Water drips through the rover's deck onto an open tray that holds the controller board. Cover the board, but let its leads in.

Datum: the tray floor, below the board's centre; x forward. The board is 100 x 70 mm (x by y), and its top is 11.6 mm up. Plugs and their bent leads rise to 37 mm. The leads arrive over both long sides of the board, at up to 40 mm either way from the centre. A USB plug, 11 mm wide and 8 mm high at its grip, enters from the front, centred 17.3 mm up.

The tray is 2 mm polypropylene and can be drilled; screws may come from below. Posts stand at x -65, and a sensor nut begins at x 63. The frame's lowest parts are 60 mm above the floor. There is no load beyond its own weight and bumps. We build one a year.

Keeping water out matters more than strength here, so this is a thin shell: 110 x 120 x 40 mm, with 2 mm walls and roof. It leaves 38 mm inside for leads that rise to 37, and clears the post and the sensor nut.

The leads come in low. The two walls beside the board's long sides each have an opening 84 mm wide and 10 mm high at the floor, so a lead must dip under the edge, and water drips off outside. The front has a notch 14 mm wide and 23 mm high, and the USB plug passes through it with the hood in place.

Four 8 mm square posts in the corners run from roof to floor. They have 2.3 mm pilot holes, 10 mm deep, for tapping screws from under the tray, so no screw pierces the roof. Printed on its roof in ASA, the hood needs no supports: walls and posts grow straight up, and the openings are at the free edge.

The part in OpenSCAD (millimetres):

```openscad
// Controller hood. Keeps rain and spray off the board. The leads dip under its rim, so that water drips off them outside.

$fn = 96;
eps = 0.01;

PILOT_HOLE = 2.3;
// over the controller
HOOD = [110, 120, 40];
HOOD_WALL = 2;
HOOD_SCREWS = [99, 109];
HOOD_ARCH = [84, 10];
USB_ARCH = [14, 23];

HOOD_POSTS = [for (x = [-1, 1], y = [-1, 1]) [x * HOOD_SCREWS[0] / 2, y * HOOD_SCREWS[1] / 2]];

length = HOOD[0];
width = HOOD[1];
height = HOOD[2];
corner = 5;
top_chamfer = 1;

module rounded_rectangle(x, y, r) {
    offset(r = r) square([x - 2 * r, y - 2 * r], center = true);
}

module shell() {
    hull()
        for (x = [-1, 1], y = [-1, 1])
            translate([x * (length / 2 - corner), y * (width / 2 - corner), 0]) {
                cylinder(r = corner, h = height - top_chamfer);
                cylinder(r = corner - top_chamfer, h = height);
            }
}

// The inside, less the screw posts.
module cavity() {
    translate([0, 0, -eps])
        linear_extrude(height - HOOD_WALL + eps)
            difference() {
                rounded_rectangle(length - 2 * HOOD_WALL, width - 2 * HOOD_WALL, corner - HOOD_WALL);
                for (place = HOOD_POSTS)
                    translate(place) square(8, center = true);
            }
}

// An opening in the rim, centred on x and y.
module arch(x, y, z) {
    translate([-x / 2, -y / 2, -eps]) cube([x, y, z + eps]);
}

// A flat-bottomed hole that runs upward from the rim.
module bore(d, depth) {
    translate([0, 0, -eps]) cylinder(d = d, h = depth + eps);
}

difference() {
    shell();
    cavity();
    arch(HOOD_ARCH[0], width + 2 * eps, HOOD_ARCH[1]);
    translate([length / 2, 0, 0])  // for the USB plug
        arch(3 * HOOD_WALL, USB_ARCH[0], USB_ARCH[1]);
    for (place = HOOD_POSTS)
        translate(place) bore(PILOT_HOLE, 10);
}
```
